The last gear of a small servo is also its output shaft. Heights are from the underside of its teeth. A 13-tooth pinion of module 0.4, shifted +0.25, drives it at 10.8 mm centres over the first 4.6 mm; above that, from 4.6 to 6.8, a 14.5 mm wheel turns on the pinion's axis. The shaft runs in two bearings: one of 13 mm outside diameter, from -1.1 to 2.4, standing on a fixed post inside the gear, and one of 6 mm bore, from 7.4 to 9.9. Horns need a 25-tooth spline, 5.9 across, from 11.8 to 15.8, and an M3 screw. A sensor's plastic key, 3.6 across with a flat at 3.1 and slit into two springy prongs, enters from below between 3.1 and 6.0; its collar, 4.6 across, lies under it on the post, from 2.4 to 3.1. The housing wall is 8.75 mm from the axis. It must bear 2.4 N m with 96 N sideways at 13.8, and lift off upward for service. We make 20,000 a year.

Spline, skirt and a D socket in one small steel piece suit metal injection moulding: the socket is wider than the bore above it, so a broach couldn't pass. Teeth, thread and bearing seats are cut afterwards, and the piece is case-hardened, ground and nickel-plated.

The 10.8 mm centres give 41 teeth, 17.0 mm over the tips, which clears the wall by a quarter of a millimetre. At 2.4 N m they carry 293 N; over a 4.0 mm face that is roughly 520 MPa, which needs hardened steel.

The lower bearing sits inside the wheel, in a 13.01 mm seat, and 1.1 mm of rim stays under the teeth. The upper journal is 5.99. Both slide, so the gear lifts off. The hub is 6.7 across and passes the neighbouring wheel by 0.2 mm.

The D socket narrows by 1.5° to close on the key without play, and the flat lets it in one way round only. The M3 thread is 5 mm deep.

CAD program (CadQuery, mm):

```python
"""Output gear, with z = 0 at the underside of its teeth.

The constants ending in _Z are heights above the servo's base, which lies 28.8 (OUTPUT_Z) lower.
"""

import math
import cadquery as cq

LEAD_IN = 0.3
MODULE, TEETH, SHIFT, BACKLASH = 0.4, 41, -0.25, 0.04
PRESSURE_ANGLE, TIP_STOCK = 20, 0.02
TIP_D = MODULE * (TEETH + 2 + 2 * SHIFT)
ROOT_D = MODULE * (TEETH - 2.5 + 2 * SHIFT)

GEAR_GAP = 0.6
GEAR_1_Z = 25.1
WHEEL_1_T = 1.0
WHEEL_2_T = 1.5
OUTPUT_WHEEL_T = 4.0
WHEEL_2_Z = GEAR_1_Z + WHEEL_1_T + GEAR_GAP
OUTPUT_Z = WHEEL_2_Z + WHEEL_2_T + GEAR_GAP
HUB_D, SKIRT_D = 6.7, 15.0
SPLINE_TEETH, SPLINE_D, SPLINE_ROOT_D, SPLINE_LAND = 25, 5.9, 5.3, 0.12
SPLINE_Z, SPLINE_TOP_Z, SPLINE_CHAMFER, SPLINE_RUN_OUT = 40.6, 44.6, 0.4, 0.3
HORN_THREAD, HORN_THREAD_L, OUTPUT_BORE, HORN_SINK = 3.0, 5.0, 2.5, 3.4
SOCKET_Z, SOCKET_L, SOCKET_PLAY, SOCKET_TAPER, COLLAR_ROOM_D = 32.1, 3.0, 0.04, 1.5, 5.2
UPPER_BEARING_BORE, UPPER_BEARING_Z = 6.0, 36.2  # MR106
LOWER_BEARING_OUTSIDE, LOWER_BEARING_WIDTH, LOWER_BEARING_OUTER_RING_BORE, LOWER_BEARING_Z = 13.0, 3.5, 11.0, 27.7  # 618/6
RING_RELIEF = 0.3
JOURNAL_PLAY = 0.01
OUTPUT_FLOAT = 0.2
PEDESTAL_TOP_Z = LOWER_BEARING_Z + LOWER_BEARING_WIDTH
KEY_D = 3.6
KEY_FLAT = 3.1


def tan(degrees):
    return math.tan(math.radians(degrees))


def polar(radius, degrees):
    return radius * math.cos(math.radians(degrees)), radius * math.sin(math.radians(degrees))


def turned(profile):
    """A solid of revolution about z from (radius, z) corners."""
    return cq.Workplane("XZ").polyline(profile).close().revolve(360, (0, 0, 0), (0, 1, 0))


def half_tooth(radius):
    """Half the angle that a tooth spans at this radius, in degrees."""
    involute = lambda a: math.tan(a) - a
    pitch_r, alpha = MODULE * TEETH / 2, math.radians(PRESSURE_ANGLE)
    thickness = MODULE * (math.pi / 2 + 2 * SHIFT * math.tan(alpha)) - BACKLASH
    base_r = pitch_r * math.cos(alpha)
    return math.degrees(thickness / (2 * pitch_r) + involute(alpha) - involute(math.acos(min(base_r / radius, 1))))


def toothed(outside):
    """The outline of a spur gear, with a tooth on +x."""
    root_r, tip_r, pitch = ROOT_D / 2, outside / 2, 360 / TEETH
    start_r = MODULE * TEETH / 2 * math.cos(math.radians(PRESSURE_ANGLE))
    middle_r = (start_r + tip_r) / 2
    foot, waist, land = [half_tooth(r) for r in (start_r, middle_r, tip_r)]
    outline = cq.Workplane("XY").moveTo(*polar(root_r, -foot))
    for k in range(TEETH):
        middle = k * pitch
        outline = (
            outline.lineTo(*polar(start_r, middle - foot))
            .threePointArc(polar(middle_r, middle - waist), polar(tip_r, middle - land))
            .threePointArc(polar(tip_r, middle), polar(tip_r, middle + land))
            .threePointArc(polar(middle_r, middle + waist), polar(start_r, middle + foot))
            .lineTo(*polar(root_r, middle + foot))
            .threePointArc(polar(root_r, middle + pitch / 2), polar(root_r, middle + pitch - foot))
        )
    return outline.close()


def spline_section():
    """Corners of the output spline's V teeth."""
    pitch, land = 360 / SPLINE_TEETH, math.degrees(SPLINE_LAND / SPLINE_D)
    tooth = [(SPLINE_ROOT_D, land - pitch / 2), (SPLINE_D, -land), (SPLINE_D, land), (SPLINE_ROOT_D, pitch / 2 - land)]
    return [polar(across / 2, k * pitch + turn) for k in range(SPLINE_TEETH) for across, turn in tooth]


def key_socket(z):
    """A round socket with one flat, on +x, narrowing on its way up from z."""
    radius, narrowing = (KEY_D + SOCKET_PLAY) / 2, SOCKET_L * tan(SOCKET_TAPER)
    flat = KEY_FLAT + SOCKET_PLAY - radius
    flatted = (
        cq.Workplane("XZ")
        .polyline([(-KEY_D, z), (flat, z), (flat - narrowing, z + SOCKET_L), (-KEY_D, z + SOCKET_L)])
        .close()
        .extrude(KEY_D, both=True)
    )
    return turned([(0, z), (radius, z), (radius - narrowing, z + SOCKET_L), (0, z + SOCKET_L)]).intersect(flatted)


def output_body():
    """The output gear without its teeth."""
    wheel_r, seat_r, journal_r = TIP_D / 2, (LOWER_BEARING_OUTSIDE + JOURNAL_PLAY) / 2, (UPPER_BEARING_BORE - JOURNAL_PLAY) / 2
    shoulder, spline, top = UPPER_BEARING_Z - OUTPUT_FLOAT - OUTPUT_Z, SPLINE_Z - OUTPUT_Z, SPLINE_TOP_Z - OUTPUT_Z
    skirt, ring, socket = LOWER_BEARING_Z - OUTPUT_Z, PEDESTAL_TOP_Z - OUTPUT_Z, SOCKET_Z - OUTPUT_Z
    floor, relief_r = ring + RING_RELIEF, LOWER_BEARING_OUTER_RING_BORE / 2
    body = (
        cq.Workplane("XY", origin=(0, 0, spline - SPLINE_RUN_OUT))
        .polyline(spline_section())
        .close()
        .extrude(top - spline + SPLINE_RUN_OUT)
        .intersect(turned([(0, 0), (SPLINE_D, 0), (SPLINE_D, top - SPLINE_CHAMFER - SPLINE_D / 2), (SPLINE_D / 2 - SPLINE_CHAMFER, top), (0, top)]))
        .union(turned([(0, socket), (COLLAR_ROOM_D / 2, socket), (COLLAR_ROOM_D / 2 + LEAD_IN, floor), (relief_r, floor), (relief_r, ring),
                       (seat_r, ring), (seat_r, skirt + LEAD_IN), (seat_r + LEAD_IN, skirt),
                       (SKIRT_D / 2, skirt), (SKIRT_D / 2, 0), (wheel_r, 0), (wheel_r, OUTPUT_WHEEL_T),
                       (HUB_D / 2, OUTPUT_WHEEL_T), (HUB_D / 2, shoulder), (journal_r, shoulder),
                       (journal_r, spline - SPLINE_RUN_OUT), (SPLINE_ROOT_D / 2 - SPLINE_LAND, spline), (0, spline)]))
    )

    # The socket for the sensor's key narrows inward, and closes the key's prongs by 0.04 each
    return body.cut(key_socket(socket))


top = SPLINE_TOP_Z - OUTPUT_Z
tooth_gaps = (
    cq.Workplane("XY")
    .circle(TIP_D)
    .extrude(OUTPUT_WHEEL_T)
    .cut(toothed(TIP_D + TIP_STOCK).extrude(OUTPUT_WHEEL_T))
)
result = (
    output_body()
    .cut(tooth_gaps)
    .faces(">Z")
    .workplane(origin=(0, 0, top))
    .hole(OUTPUT_BORE, SPLINE_TOP_Z - SOCKET_Z - SOCKET_L / 2)
    .faces(">Z")
    .workplane(origin=(0, 0, top))
    .cskHole(HORN_THREAD, HORN_SINK, 90, HORN_THREAD_L)
)
```
